Above the primary winding of a transformer, a filler keeps the winding's end away from the bobbin's flange and lets its two leads out. It surrounds a tube 35.2 x 63 mm (x, y), must end level with the 6.6 mm thick primary, and is covered by a 0.3 mm barrier; the secondary above has margins of 3.6 mm, and the surface path between the windings must total 8 mm. The leads, in 1.7 mm sleeves, rise at x -3.75, y 32.6 and at x 18.75, y 36.6 from the tube's centre, the first laid in before winding and the second after it. The coil is soaked in resin afterwards and may reach 130 C; 30,000 are made a year.

The path sets the height: 8 less 3.6 and 0.3 leaves 4.1 mm, and the filler is exactly that. More would take winding height from the primary.

It is built up from narrow tape at the winder to 6.6 mm, level with the winding, so the barrier runs across both without a step. Resin then bonds it in place.

Each lead gets a channel as wide as its sleeve, 1.7 mm. The first channel opens toward the tube, because that lead is there before the tape: the first turns are cut away round it and later ones hold it down. The second opens outward, so its lead can be laid in after the last layer. Tape and resin then anchor both sleeves, and a tug on a sleeve doesn't reach the fine wire in the coil.

The model, in CadQuery:

```python
"""Inner lead margin."""

from math import ceil, sqrt
import cadquery as cq

CORE_W = 96
WINDOW_H = CORE_W / 2
CORE_PLAY = 0.4
YOKE_SEAT = 0.3  # the flanges are thinner inside the windows
BOBBIN_H = WINDOW_H - CORE_PLAY + 2 * YOKE_SEAT
FLANGE_T = 1.8
TUBE_W, TUBE_L, TUBE_R = 35.2, 63, 1.2
PITCH = 7.5
RACK_Y = 35.7
RACK_RIB = 0.3
PRIMARY = {"turns": 700, "wire": 0.5, "volts": 400, "amps": 0.7}  # 11 layers; 1.4 T in the core
PRIMARY_OD = 0.566
INNER_MARGIN = 4.1
BOW = 1.06  # the layers stand off the tube's flat sides
HEAD_SWELL, CORNER_SWELL = 1.08, 1.25  # they bulge further at the heads, where the leads cross, and round off at the corners
COIL_H = BOBBIN_H - 2 * FLANGE_T
PRIMARY_H = COIL_H - 2 * INNER_MARGIN
PRIMARY_BUILD = ceil(PRIMARY["turns"] / (PRIMARY_H // PRIMARY_OD)) * PRIMARY_OD * BOW
TERM_Y = RACK_Y + RACK_RIB
SLEEVE_D = 1.7
LEAD_INSET = 1
LEAD_X = PITCH / 2
PRIMARY_LEADS = [
    {"name": "Primary start", "net": "PRI 0V", "pole": 3, "side": -1, "off": LEAD_INSET, "free": 21},
    {"name": "Primary finish", "net": "PRI 400V", "pole": 4, "side": 1, "off": PRIMARY_BUILD - LEAD_INSET, "free": 17.5}]
OUTPUTS = [(x, -TERM_Y) for x in (-PITCH, PITCH)]
INPUTS = [(x, TERM_Y) for x in (0, 2 * PITCH)]
TERMINALS = OUTPUTS + INPUTS


def make_layer(start, build, height):
    """What is wound on the bobbin, from a distance off its tube."""
    outer, inner = (
        cq.Workplane("XY")
        .rect(TUBE_W + 2 * off, TUBE_L + 2 * off * HEAD_SWELL)
        .extrude(height)
        .edges("|Z")
        .fillet(TUBE_R + off * CORNER_SWELL)
        for off in (start + build, start)
    )
    return outer.cut(inner)


def make_inner_margin():
    return make_layer(0, PRIMARY_BUILD, INNER_MARGIN)


def lead_exit(lead):
    """Where a lead rises from the coil's head, under the middle of its wire slot."""
    (term_x, term_y), off = TERMINALS[lead["pole"] - 1], lead["off"]
    head = 1 if term_y > 0 else -1
    x, radius = term_x + head * lead["side"] * LEAD_X, TUBE_R + off * CORNER_SWELL
    into_corner = max(0, abs(x) + radius - TUBE_W / 2 - off)
    y = TUBE_L / 2 + off * HEAD_SWELL - radius + sqrt(radius**2 - into_corner**2)
    return x, head * y


margin = make_inner_margin()

for lead, opens in zip(PRIMARY_LEADS, (-1, 1)):
    x, y = lead_exit(lead)
    r = SLEEVE_D / 2
    way = 1 if opens * y > 0 else -1
    slot = (
        cq.Workplane("XY")
        .moveTo(x - r, y)
        .threePointArc((x, y - way * r), (x + r, y))
        .lineTo(x + r, y + way * SLEEVE_D)
        .lineTo(x - r, y + way * SLEEVE_D)
        .close()
        .extrude(COIL_H)
    )
    margin = margin.cut(slot)

result = margin
```
